- Carries a satellite receiver at a drone's tail and tilts with it, so that it still faces the sky when the craft flies nose-down.
- Datum: the tilt axis, y to the rear, z up; mm.
- Module: 18 × 18 × 6.5, 7 g; its lead leaves forward.
- Two fixed cheeks, 3 thick, have inner faces 28 apart. Each has a 2.3 hole on the axis and a 2.3 wide arc slot at radius 10.2, from 10° to 50° below the rearward horizontal. M2 × 6 screws pass through both.
- Nothing may reach more than 4.5 ahead of the axis.
- The tilt is set by hand and must stay put in vibration.
- Outdoors, −10 to 40 °C. 300 a year.

The receiver has to hear satellites through its housing, so metal is out. Sintered PA12 lets the signal pass and needs no mould for 300 a year.

The case is 27.7 mm wide, 0.15 mm clear of each cheek, so the screws can draw the cheeks on to it and friction holds the tilt. Nylon threads would wear with repeated setting. Each side therefore has two 3 mm holes, 4.5 mm deep, for brass M2 inserts: one on the axis, one 10.2 mm from it, where the slot begins. The second screw's travel in the slot gives 40°.

The module slides in from the front, into a pocket 18.4 mm wide and 6.8 mm high that also lets the lead out. The front stays open, so the module is glued in. The pocket lies higher than the inserts and ends just short of them on each side. The front face stops 3.5 mm ahead of the axis. Top edges and rear corners are bevelled. A rib 8 mm wide runs over the top and down the rear, with a small tab below.

The part in FreeCAD (millimetres):

```python
"""GPS case. x = 0 is its middle; the tilt axis lies at y = 120, z = 91.8."""

import math
import FreeCAD as App
import Part
from FreeCAD import Vector

PLATE = 2.5  # from here to DECK_TOP: levels of the drone, which only set how high the cut for the rear corners reaches
ARM_T = 8
ARM_Z = 73
ARM_TOP = ARM_Z + ARM_T / 2
BAY_FLOOR = ARM_TOP + PLATE
BAY = 20
BAY_ROOF = BAY_FLOOR + BAY
DECK_Z = BAY_ROOF + PLATE
DECK_TOP = DECK_Z + PLATE
FIT = 0.15  # play of a printed piece
HOLDER_X = 14
GPS_PIVOT = (120, 91.8)
GPS_LOCK = 10.2
GPS_LOCK_ANGLE = -10
GPS_BEVEL = 2.5
GPS_HALF = HOLDER_X - FIT
INSERT_D = 3
INSERT_L = 4
GPS_CASE = [(116.5, 91), (116.5, 102.8), (138.5, 102.8), (138.5, 95), (132, 87.2), (119, 88.2)]
GPS_CORNER = 3
GPS_STRAP_W, GPS_STRAP = 8, [(117.5, 102), (117.5, 103.4), (139.1, 103.4), (139.1, 98), (138, 98), (138, 102)]  # a rib over the top and down the rear
GPS_TAB = [(132, 88.5), (135, 92), (137.5, 90), (137.5, 87.5), (134, 87.5)]
GPS_MODULE, GPS_MODULE_AT = (18, 18, 6.5), (127, 97.7)


def prism(corners, direction):
    """The face through the corners, extruded along direction."""
    return Part.Face(Part.makePolygon([*corners, corners[0]])).extrude(direction)


def across(points, half):
    """A profile in (y, z), extruded to half on both sides of x = 0."""
    return prism([Vector(-half, y, z) for y, z in points], Vector(2 * half, 0, 0))


def whole(half):
    """A left half, completed by its mirror image."""
    return [*half, *((-p[0], *p[1:]) for p in reversed(half) if p[0])]


def polar(centre, radius, angle):
    return centre[0] + radius * math.cos(math.radians(angle)), centre[1] + radius * math.sin(math.radians(angle))


(y, z), (rear, top) = GPS_MODULE_AT, GPS_CASE[2]
case = across(GPS_CASE, GPS_HALF)
bevelled = [
    e for e in case.Edges
    if abs(e.CenterOfMass.z - top) < 1e-4 and abs(abs(e.CenterOfMass.x) - GPS_HALF) < 1e-4
]
case = case.makeChamfer(GPS_BEVEL, bevelled)

plan = whole([(GPS_HALF, 0), (GPS_HALF, rear - GPS_CORNER), (GPS_HALF - GPS_CORNER, rear)])
case = case.common(prism([Vector(px, py, 0) for px, py in plan], Vector(0, 0, DECK_TOP)))

case = case.fuse([across(GPS_STRAP, GPS_STRAP_W / 2), across(GPS_TAB, GPS_STRAP_W / 2)]).removeSplitter()

length, width, height = GPS_MODULE[0] + 0.4, GPS_MODULE[1] + 2.4, GPS_MODULE[2] + 2 * FIT
case = case.cut(Part.makeBox(length, width, height, Vector(-length / 2, y - 1 - width / 2, z - height / 2)))

gps_lock = polar(GPS_PIVOT, GPS_LOCK, GPS_LOCK_ANGLE)
holes = [
    Part.makeCylinder(INSERT_D / 2, INSERT_L + 0.5, Vector(side * GPS_HALF, *at), Vector(-side, 0, 0))
    for at in (GPS_PIVOT, gps_lock)
    for side in (1, -1)
]
case = case.cut(holes)

result = case.removeSplitter()
Part.show(result)
```
